- Job: hold a drone's motor and controller on the arm, and keep the controller dry (IPX7) and cool.
- Datum: motor axis is z, arm axis is x (inboard positive), crossing at 0.
- Arm: 40 mm carbon tube from +x; hold 25 N m of twist.
- Cover: flat joint at z 43, x -43.7 to 82, 57 wide; 3 mm dowels at (-36.7, ±21.5); M3 screws at (70.5, ±22); a 1.5 mm round seal cord between.
- Motor: M4 x 18 screws from below at (±22.5, ±22), tips at z 53.
- Circuit board: underside at z 28.7; M2.5 screws at (-17.3, ±11.6), (32.8, ±19.8), (74.2, ±5). Twelve MOSFETs hang 0.7 below it at x 42.5 and 49.8, 5.5 W each, on a 1 mm thermal pad.
- Lamp: 37.7 mm skirt, 17 long, at the outboard end; an M3 screw from each side at x -36.7, z 0.
- Leads run from controller to tube and lamp, through a rubber seal whose flange is 11 x 28.6 mm and 1.2 thick.
- Nozzle plate: M3 at x -15.6 and 11.4, y 4.7, on a face at z -35.
- Loads: 300 N up the motor axis, 10.5 N m about it.
- 4,000 a year, in spray.

Box, neck, tube barrel and clamp lugs can share one section along the arm, so I extrude them in 6061-T6, mill the rest and anodise. Heat then meets no joint on its way to the seven grooves in each side and the fins underneath.

The floor under the MOSFETs is at z 27.2. That leaves 0.8 mm for the 1 mm pad, which is squeezed by a fifth, over 4.2 mm of metal.

The barrel is 45 mm outside and bored 40.1, a wall of 2.45 mm that can close on the tube. Three M5 screws cross a 2.3 mm slit. The far lug is 9 mm thick for their threads and the near one 5.5.

The controller's room narrows beside the cover and motor screws, so the seal groove passes inside them all. Slots in the barrel's sides let a driver reach the motor screws. The leads' port lies outboard of the tube's stop at x -22.

The part in CadQuery (millimetres):

```python
"""Housing."""

from math import copysign, radians, tan
import cadquery as cq

PITCH = {2.5: 0.45, 3: 0.5, 4: 0.7, 5: 0.8}
CLEARANCE = {2.5: 2.7, 3: 3.4, 4: 4.5, 5: 5.5}
SIDES = (-1, 1)
BOX_X0, BOX_X1, BOX_HALF, BOX_Z0, BOX_Z1, BOX_R = -43.7, 82, 28.5, 23, 43, 7
GROOVES, GROOVE_Z, GROOVE_PITCH, GROOVE_W, GROOVE_DEPTH = 7, 25.3, 2.5, 1.3, 1.6
FIN_Y, FIN_T, FIN_H, FIN_X0, FIN_X1, FIN_SLOPE, FIN_GAP, FIN_ROOT_R = (21.4, 25.7), 1.4, 4, -40.5, 77.5, 1.8, 10, 1.7
BARREL_R, BARREL_END, NECK_R = 22.5, 46.8, 4
NOSE_L, NOSE_ANGLE = 3.5, 30
NOSE_X, NOSE_R = BOX_X0 - NOSE_L, BARREL_R - NOSE_L * tan(radians(NOSE_ANGLE))
LAMP_BORE, TUBE_BORE, TUBE_STOP, TUBE_LEAD_IN = 38.2, 40.1, -22, 0.5  # socket for a 40 mm carbon arm tube
SLIT, LUG_NEAR, LUG_FAR, LUG_Z, LUG_FILLET = 2.3, -6.65, 10.15, -35, 1.5
LUG_X0, LUG_X1, LUG_ROOT_Z, LUG_HEEL_X, LUG_HEEL_Z, LUG_END_R = -25.5, 38, -25.3, 44.5, -29.2, 4
LUG_WINDOW_X, LUG_WINDOW_Y, LUG_WINDOW, LUG_WINDOW_R = (-5.3, 20.7), 2, (12, 12.6), 3.3
PINCH_X = [6.5 + 26.8 * k for k in (-1, 0, 1)]
PINCH_Z = -30
RIVET_X, RIVET_D = 8.7, 3.6
DOME_SCREW_X, DOME_SCREW_Y, DOME_SPOT_D = -36.7, 22.2, 6
MOTOR_SCREWS = [(i * 22.5, j * 22) for i in SIDES for j in SIDES]
MOTOR_CBORE_D = 8
MOTOR_SCREW_Z = 35
DRIVER_SLOTS, DRIVER_SLOT_D, DRIVER_SLOT_Z = [(x, copysign(21.3, y)) for x, y in MOTOR_SCREWS], 9.525, 17
LID_SCREWS, LID_THREAD = [(70.5, j * 22) for j in SIDES], 8  # with the motor screws they hold the cover down
DOWELS = [(BOX_X0 + BOX_R, j * (BOX_HALF - BOX_R)) for j in SIDES]
DOWEL_SEAT, DOWEL_DEPTH, DOWEL_DRILL, DOWEL_DRILL_DEPTH = 2.98, 5.5, 2.8, 6.5
ROOM_X = (-39.7, -16.3, 16.3, 28.7, 65, 78)  # where the controller's room widens and narrows
ROOM_NARROW, ROOM_WIDE, ROOM_R, PIER_R = 15.8, 24, 3.3, 4.6
FLOOR_Z, PAD_Z, BOARD_Z, WELL_X1, PAD_SEAT_X = 25.5, 27.2, 28.7, 38.3, (36.4, 71.8)
SHUNT_BAY_X, SHUNT_BAY_Z = 53.4, 26.3  # beyond the thermal pad the floor steps down, 1.1 clear of the shunts
POST_X, POST_Y, POST_R, BOARD_THREAD = -17.3, 11.6, 3.2, 4.2
BOARD_SCREWS = [(x, j * y) for x, y in ((POST_X, POST_Y), (32.8, 19.8), (74.2, 5)) for j in SIDES]
SEAL_OFFSET = 1.9
SEAL_GROOVE_W = 2
SEAL_GROOVE_DEPTH = 1.15
PORT_X, PORT_W, PORT_L, PORT_FLOOR = -27, 9, 26.6, 12  # the leads' way from the barrel into the box
RECESS, RECESS_Z = (11.4, 29.4), 24.5  # seat for the supply seal's flange, with room for it to spread
PLATE_X = -2.1
BAY_X = 13.5
PLATE_SCREW_Y, PLATE_THREAD = 4.7, 6.5


def rounded(corners):
    """A sketch from corners (x, y) or (x, y, radius)."""
    clockwise = sum(a[0] * b[1] - b[0] * a[1] for a, b in zip(corners, [*corners[1:], corners[0]])) < 0
    points = [c[:2] for c in (corners[::-1] if clockwise else corners)]
    sketch = cq.Sketch().polygon([*points, points[0]])
    for c in corners:
        if len(c) > 2 and c[2]:
            sketch = sketch.reset().vertices(cq.selectors.NearestToPointSelector((c[0], c[1], 0))).fillet(c[2])
    return sketch.reset()


def prism(corners, z0, z1):
    """An upright prism over rounded corners, between two heights."""
    return cq.Workplane("XY", origin=(0, 0, z0)).placeSketch(rounded(corners)).extrude(z1 - z0)


def mirrored(half):
    """The corners of an outline that is symmetric about x, from those above it."""
    return [*half, *[(x, -y, *r) for x, y, *r in reversed(half)]]


def spun(corners):
    """A solid of revolution about z from corners (r, z)."""
    return cq.Workplane("XZ").polyline(corners).close().revolve(360, (0, 0, 0), (0, 1, 0))


def tapped(d, depth, flat=False):
    """A blind tapped hole down from the origin; the core hole goes two pitches deeper, or 1.5 if its end is flat."""
    core, end = (d - PITCH[d]) / 2, depth + (1.5 if flat else 2) * PITCH[d]
    return spun([(0, 0), (d / 2, 0), (d / 2, -depth), (core, -depth), (core, -end), (0, -end - (0 if flat else core / tan(radians(59))))])


def drilled(d, depth):
    """A blind hole down from the origin, with the drill's point."""
    return spun([(0, 0), (d / 2, 0), (d / 2, -depth), (0, -depth - d / 2 / tan(radians(59)))])


def placed(tool, points, z):
    """Copies of a tool at points (x, y), all at one height."""
    return cq.Workplane("XY", origin=(0, 0, z)).pushPoints(points).eachpoint(lambda loc: tool.val().moved(loc), True)


def room_corners(grow=0.0):
    """The controller's room, which narrows where the screws stand; grown for the seal groove."""
    a, b, c, d, e, f = ROOM_X
    narrow, wide, out, pier = ROOM_NARROW + grow, ROOM_WIDE + grow, ROOM_R + grow, PIER_R - grow
    return mirrored([(a - grow, narrow, out), (b - grow, narrow, pier), (b - grow, wide, out), (c + grow, wide, out), (c + grow, narrow, pier),
                     (d - grow, narrow, pier), (d - grow, wide, out), (e + grow, wide, out), (e + grow, narrow, pier), (f + grow, narrow, out)])


def well_corners():
    """The deeper part of the room, round the board's two outboard posts."""
    tip, room = POST_Y - POST_R, room_corners()
    return mirrored([room[0], (POST_X - POST_R, ROOM_NARROW, ROOM_R), (POST_X - POST_R, tip, POST_R - 0.2), (POST_X + POST_R, tip, POST_R - 0.2),
                     (POST_X + POST_R, ROOM_WIDE, ROOM_R), *room[3:5], (WELL_X1, ROOM_NARROW, ROOM_R)])


def pad_seat_corners(start=PAD_SEAT_X[0]):
    """The floor from the MOSFETs, or from another start, to the motor's terminals."""
    return mirrored([(start, ROOM_WIDE, ROOM_R), room_corners()[7], (ROOM_X[4], ROOM_NARROW, ROOM_R), (PAD_SEAT_X[1], ROOM_NARROW, ROOM_R)])


def controller_room(top):
    """The controller's room with its four floors, up to a height."""
    room = prism(room_corners(), BOARD_Z, top)
    for corners, floor in ((well_corners(), FLOOR_Z), (pad_seat_corners(SHUNT_BAY_X), SHUNT_BAY_Z), (pad_seat_corners(), PAD_Z)):
        room = room.union(prism(corners, floor, top))
    return room


def lug_corners():
    """What is cut from both ends of the lugs, seen from the side (x, z)."""
    low, heel_top = LUG_Z - 10, -BARREL_R
    return ([(NOSE_X - 5, LUG_ROOT_Z), (LUG_X0, LUG_ROOT_Z, LUG_END_R), (LUG_X0, low), (NOSE_X - 5, low)],
            [(LUG_X1, low), (LUG_X1, LUG_HEEL_Z, LUG_END_R), (LUG_HEEL_X, LUG_HEEL_Z), (BARREL_END, heel_top), (BARREL_END + 5, heel_top), (BARREL_END + 5, low)])


def fin_notches():
    """What is cut from the bottom fins, at their ends and at the motor screws, seen from the side (x, z)."""
    spans = [(NOSE_X - 2, FIN_X0), *[(x - FIN_GAP / 2, x + FIN_GAP / 2) for x, _ in MOTOR_SCREWS[::2]], (FIN_X1, BOX_X1 + 4)]
    low = BOX_Z0 - 1.5 * FIN_H
    return [[(b + 1.5 * FIN_SLOPE, low), (b, BOX_Z0, FIN_ROOT_R), (a, BOX_Z0, FIN_ROOT_R), (a - 1.5 * FIN_SLOPE, low)] for a, b in spans]


def make_body():
    """The box, barrel and lugs at full length, without the fins underneath."""
    length = BOX_X1 - BOX_X0
    neck_z = BOX_Z0 - NECK_R
    neck_y = ((BARREL_R + NECK_R) ** 2 - neck_z ** 2) ** 0.5
    touch = BARREL_R / (BARREL_R + NECK_R)  # where the neck's arcs meet the barrel
    body = (
        cq.Workplane("YZ", origin=(BOX_X0, 0, 0))
        .moveTo(-neck_y * touch, neck_z * touch)
        .threePointArc((0, -BARREL_R), (neck_y * touch, neck_z * touch))
        .tangentArcPoint((neck_y, BOX_Z0), relative=False)
        .lineTo(BOX_HALF, BOX_Z0)
        .lineTo(BOX_HALF, BOX_Z1)
        .lineTo(-BOX_HALF, BOX_Z1)
        .lineTo(-BOX_HALF, BOX_Z0)
        .lineTo(-neck_y, BOX_Z0)
        .tangentArcPoint((-neck_y * touch, neck_z * touch), relative=False)
        .close()
        .extrude(length)
        .edges("|Z")
        .fillet(BOX_R)
    )
    lugs = cq.Workplane("XY", origin=(BOX_X0, LUG_NEAR, LUG_Z)).box(length, LUG_FAR - LUG_NEAR, -LUG_Z, centered=False)
    body = (
        body.union(lugs)
        .edges("|X")
        .edges(cq.selectors.BoxSelector((BOX_X0, -BOX_HALF, -BARREL_R), (BOX_X1, BOX_HALF, -BARREL_R / 2)))
        .fillet(LUG_FILLET)
    )
    grooves = (
        cq.Workplane("YZ", origin=(BOX_X0, 0, 0))
        .pushPoints([(j * BOX_HALF, GROOVE_Z + k * GROOVE_PITCH) for j in SIDES for k in range(GROOVES)])
        .slot2D(2 * GROOVE_DEPTH, GROOVE_W)
        .extrude(length)
    )
    return body.cut(grooves)


def make_fins():
    length = BOX_X1 - BOX_X0
    fins = (
        cq.Workplane("YZ", origin=(BOX_X0, 0, 0))
        .pushPoints([(j * y, BOX_Z0) for j in SIDES for y in FIN_Y])
        .slot2D(2 * FIN_H, FIN_T, 90)
        .extrude(length)
    )
    fins = fins.cut(cq.Workplane("XY", origin=(BOX_X0, -BOX_HALF, BOX_Z0)).box(length, 2 * BOX_HALF, 2 * FIN_H, centered=False))
    for corners in fin_notches():
        fins = fins.cut(cq.Workplane("XZ", origin=(0, BOX_HALF, 0)).placeSketch(rounded(corners)).extrude(2 * BOX_HALF))
    return fins


def seal_band(width, depth):
    """The seal's band round the room, down from the top of the box."""
    outer = prism(room_corners(SEAL_OFFSET + width / 2), BOX_Z1 - depth, BOX_Z1)
    return outer.cut(prism(room_corners(SEAL_OFFSET - width / 2), BOX_Z1 - depth, BOX_Z1))


def make_housing():
    housing = make_body()
    housing = housing.cut(
        cq.Workplane("XY", origin=(BARREL_END, -BOX_HALF, LUG_Z)).box(BOX_X1, 2 * BOX_HALF, BOX_Z0 - LUG_Z, centered=False)
    )
    housing = housing.union(make_fins())
    nose = (
        cq.Workplane("XY")
        .polyline([(BOX_X0, 0), (BOX_X0, BARREL_R), (NOSE_X, NOSE_R), (NOSE_X, 0)])
        .close()
        .revolve(360, (0, 0, 0), (1, 0, 0))
    )
    housing = housing.union(nose)
    housing = housing.cut(cq.Workplane("YZ", origin=(NOSE_X, 0, 0)).circle(LAMP_BORE / 2).extrude(BOX_X1 - NOSE_X))

    # clamp
    mouth = [(BARREL_END - TUBE_LEAD_IN / tan(radians(NOSE_ANGLE)), TUBE_BORE / 2), (BARREL_END, TUBE_BORE / 2 + TUBE_LEAD_IN)]
    socket = (
        cq.Workplane("XY")
        .polyline([(TUBE_STOP, 0), (TUBE_STOP, TUBE_BORE / 2), *mouth, (BARREL_END, 0)])
        .close()
        .revolve(360, (0, 0, 0), (1, 0, 0))
    )
    housing = housing.cut(socket)
    for corners in lug_corners():
        housing = housing.cut(cq.Workplane("XZ", origin=(0, BARREL_R, 0)).placeSketch(rounded(corners)).extrude(2 * BARREL_R))
    housing = housing.cut(cq.Workplane("XY", origin=(0, 0, LUG_Z)).box(2 * BOX_X1, SLIT, -LUG_Z, centered=(True, True, False)))
    windows = (
        cq.Workplane("XY", origin=(0, 0, LUG_Z))
        .sketch()
        .push([(x, LUG_WINDOW_Y) for x in LUG_WINDOW_X])
        .rect(*LUG_WINDOW)
        .reset()
        .vertices()
        .fillet(LUG_WINDOW_R)
        .finalize()
        .extrude(-LUG_Z)
    )
    housing = housing.cut(windows)
    pinch_screws = [(x, PINCH_Z) for x in PINCH_X]
    housing = housing.cut(cq.Workplane("XZ").pushPoints(pinch_screws).circle(CLEARANCE[5] / 2).extrude(-LUG_NEAR))
    housing = housing.cut(cq.Workplane("XZ").pushPoints(pinch_screws).circle(5 / 2).extrude(-LUG_FAR))
    plate_hole = tapped(3, PLATE_THREAD).rotate((0, 0, 0), (1, 0, 0), 180)
    housing = housing.cut(placed(plate_hole, [(PLATE_X + i * BAY_X, PLATE_SCREW_Y) for i in SIDES], LUG_Z))
    across = cq.Workplane("XZ", origin=(0, BARREL_R + 1, 0))
    housing = housing.cut(across.pushPoints([(i * RIVET_X, 0) for i in SIDES]).circle(RIVET_D / 2).extrude(2 * (BARREL_R + 1)))
    across = cq.Workplane("XZ", origin=(0, BARREL_R + 1, 0))
    housing = housing.cut(across.center(DOME_SCREW_X, 0).circle(3 / 2).extrude(2 * (BARREL_R + 1)))
    for j in SIDES:
        housing = housing.cut(cq.Workplane("XZ", origin=(DOME_SCREW_X, j * DOME_SCREW_Y, 0)).circle(DOME_SPOT_D / 2).extrude(-j))

    # motor screws, and the way for their driver past the barrel
    housing = housing.cut(cq.Workplane("XY").pushPoints(DRIVER_SLOTS).cylinder(2 * DRIVER_SLOT_Z + 1, DRIVER_SLOT_D / 2))
    housing = housing.cut(cq.Workplane("XY").pushPoints(MOTOR_SCREWS).circle(MOTOR_CBORE_D / 2).extrude(MOTOR_SCREW_Z))
    housing = housing.cut(cq.Workplane("XY").pushPoints(MOTOR_SCREWS).circle(CLEARANCE[4] / 2).extrude(BOX_Z1))

    # controller's room
    housing = housing.cut(controller_room(BOX_Z1))
    housing = housing.cut(seal_band(SEAL_GROOVE_W, SEAL_GROOVE_DEPTH))
    housing = housing.cut(cq.Workplane("XY", origin=(PORT_X, 0, PORT_FLOOR)).slot2D(PORT_L, PORT_W, 90).extrude(FLOOR_Z - PORT_FLOOR))
    recess = (
        cq.Workplane("XY", origin=(PORT_X, 0, RECESS_Z))
        .rect(*RECESS)
        .extrude(FLOOR_Z - RECESS_Z)
        .edges("|Z")
        .fillet(ROOM_R)
    )
    housing = housing.cut(recess)
    housing = housing.cut(placed(tapped(3, LID_THREAD), LID_SCREWS, BOX_Z1))
    housing = housing.cut(placed(drilled(DOWEL_DRILL, DOWEL_DRILL_DEPTH), DOWELS, BOX_Z1))
    housing = housing.cut(cq.Workplane("XY", origin=(0, 0, BOX_Z1)).pushPoints(DOWELS).circle(DOWEL_SEAT / 2).extrude(-DOWEL_DEPTH))
    return housing.cut(placed(tapped(2.5, BOARD_THREAD, flat=True), BOARD_SCREWS, BOARD_Z))


result = make_housing()
```
